This rotor swings four buckets at 4,600 rpm. Datum: its axis and the buckets' pivot height; mm.

- Pivots lie at radius 128, 90° apart. Each bucket hangs in two pockets, 28.2 wide and open below, with floors 53 and outer faces 68 from its middle. It lifts out upward.
- Each loaded bucket pulls 56 kN. Its capped top sweeps a radius of 80.3 about the pivot.
- Drive cone: 36 across at -36, 27.6 at +6. A 6 mm slotted spring pin, 60 long, crosses it at -48 as the driver; its free ends open to 6.4 or more.
- An M16 x 1.5 nut, with a 40 x 5 flange, holds the rotor down. Undoing it must free a stuck cone.
- A sensor at radius 30, tip at -55, reads four 6 x 3 magnets at 50°, 90°, 230° and 270° from the pin, 3 mm away.
- Bowl radius 241. Damp air, ethanol.
- 1,200 a year.

Each bucket hangs on two 28 mm trunnions, so each carries 28 kN. I make all eight in one piece with the arms, from 42CrMo4. Cut from solid, the rotor would start as 304 x 304 x 75 mm, or 54 kg, for about 13 kg finished. It is therefore drop forged, then machined, hardened and tempered, ground in its cone, balanced and chemically nickel plated against the damp air.

An 8 mm fillet thickens each trunnion's root. The worst section, 3.5 mm into it, sees 28,000 x 9.75 / 2,550 = 107 MPa. The arms are 46 mm high to hold these 44 mm wide roots.

Rooms of 82 mm radius clear the capped buckets by 1.7 mm. They leave necks 17 mm wide. There an arm's own 66 kN joins 40 kN from its buckets: 106,000 / (17 x 46) = 136 MPa.

The hub reaches down to the sensor and holds magnets and driver groove. The groove is 7 mm wide, because the spring pin's free ends open to between 6.4 and 6.7 mm. A groove of 6.2 mm, cut to the pin's nominal size, would be at least 0.2 mm too narrow, so the rotor would jam on the pin and not seat on its cone. Above the cone, a circlip groove sits one thread pitch over the nut's flange. After one turn the nut pushes on the circlip and draws the rotor off.

The model, in CadQuery:

```python
"""Rotor. Its axis is Z; the buckets' pivots, the brief's zero height, lie at z = 286."""

from math import cos, radians, sin, sqrt
import cadquery as cq

CONE_Z = 250
CONE_D = 36
TAPER = 1 / 5
STUD_PITCH = 1.5
DRIVER_Z = 238
DRIVER_D = 6
NUT_Z = 296
NUT_FLANGE = 5
NUT_RECESS, CIRCLIP_D, CIRCLIP_T, CIRCLIP_Z = 42, 44.5, 1.75, NUT_Z + NUT_FLANGE + STUD_PITCH  # DIN 472 42
CODE_R = 30
CODE_ANGLES = (50, 90, 230, 270)
MAGNET = (6, 3)
PIVOT_R = 128
PIVOT_Z = 286
PIN_D = 28
PIN_TIP = 53.5
PIN_ROOT = 8
FORK_IN, FORK_OUT, ROTOR_HALF, SWING_R = 76, 110, 152, 82
HUB_D, HUB_Z, WEB_Z, WEB_TOP = 86, 234, PIVOT_Z - 23, PIVOT_Z + 23  # hub
POCKET_CORNER = 2


def polar(r, angle):
    return r * cos(radians(angle)), r * sin(radians(angle))


MAGNETS = [polar(CODE_R, angle) for angle in CODE_ANGLES]


def cone_r(z):
    return (CONE_D - (z - CONE_Z) * TAPER) / 2


def rotor_web():
    """Four forked arms round the rooms that the capped buckets sweep."""
    height = WEB_TOP - WEB_Z
    base = cq.Workplane("XY", origin=(0, 0, WEB_Z))
    inner = cq.selectors.BoxSelector(
        (-FORK_OUT - 1, -FORK_OUT - 1, WEB_Z), (FORK_OUT + 1, FORK_OUT + 1, WEB_TOP)
    )
    web = (
        base.rect(2 * ROTOR_HALF, 2 * FORK_OUT)
        .extrude(height)
        .union(base.rect(2 * FORK_OUT, 2 * ROTOR_HALF).extrude(height))
    )
    web = web.edges("|Z").filter(lambda e: max(abs(e.Center().x), abs(e.Center().y)) > ROTOR_HALF - 1).fillet(5)
    web = web.edges("|Z").edges(inner).fillet(36)

    corner_x = -sqrt(SWING_R**2 - FORK_IN**2)
    room = (
        base.moveTo(SWING_R, -FORK_IN)
        .lineTo(SWING_R, FORK_IN)
        .lineTo(corner_x, FORK_IN)
        .threePointArc((-SWING_R, 0), (corner_x, -FORK_IN))
        .close()
        .extrude(height)
        .edges("|Z")
        .edges("<X")
        .fillet(25)
        .translate((PIVOT_R, 0, 0))
    )
    for angle in (0, 90, 180, 270):
        web = web.cut(room.rotate((0, 0, 0), (0, 0, 1), angle))
    return web


r, long = PIN_D / 2, FORK_IN - PIN_TIP
trunnion = (
    cq.Workplane("XY", origin=(PIN_TIP, PIVOT_R, PIVOT_Z))
    .lineTo(0, r - POCKET_CORNER)
    .tangentArcPoint((POCKET_CORNER, r), relative=False)
    .lineTo(long - PIN_ROOT, r)
    .tangentArcPoint((long, r + PIN_ROOT), relative=False)
    .lineTo(long, r + PIN_ROOT + 0.5)
    .lineTo(long + 1, r + PIN_ROOT + 0.5)
    .lineTo(long + 1, 0)
    .close()
    .revolve(360, (0, 0), (1, 0))
)

bore = (
    cq.Workplane("XZ")
    .polyline([
        (0, HUB_Z),
        (cone_r(HUB_Z), HUB_Z),
        (cone_r(NUT_Z), NUT_Z),
        (NUT_RECESS / 2, NUT_Z),
        (NUT_RECESS / 2, CIRCLIP_Z - 0.1),
        (CIRCLIP_D / 2, CIRCLIP_Z - 0.1),
        (CIRCLIP_D / 2, CIRCLIP_Z + CIRCLIP_T),
        (NUT_RECESS / 2, CIRCLIP_Z + CIRCLIP_T),
        (NUT_RECESS / 2, WEB_TOP),
        (0, WEB_TOP),
    ])
    .close()
    .revolve(360, (0, 0), (0, 1))
)

rotor = rotor_web()
for angle in (0, 90, 180, 270):  # in one piece with the arms
    for y in (0, -2 * PIVOT_R):
        rotor = rotor.union(trunnion.translate((0, y, 0)).rotate((0, 0, 0), (0, 0, 1), angle))

hub_base = cq.Workplane("XY", origin=(0, 0, HUB_Z))
rotor = rotor.union(hub_base.circle(HUB_D / 2).extrude(WEB_Z - HUB_Z))
rotor = rotor.cut(bore)
rotor = rotor.cut(hub_base.rect(2 * HUB_D, DRIVER_D + 1).extrude(DRIVER_Z + 4 - HUB_Z))  # groove for the driver, whose free ends open to 6.7
rotor = rotor.cut(
    hub_base.pushPoints(MAGNETS).circle((MAGNET[0] + 0.1) / 2).extrude(MAGNET[1])
)  # their spacing tells the machine this rotor's top speed

result = rotor
```
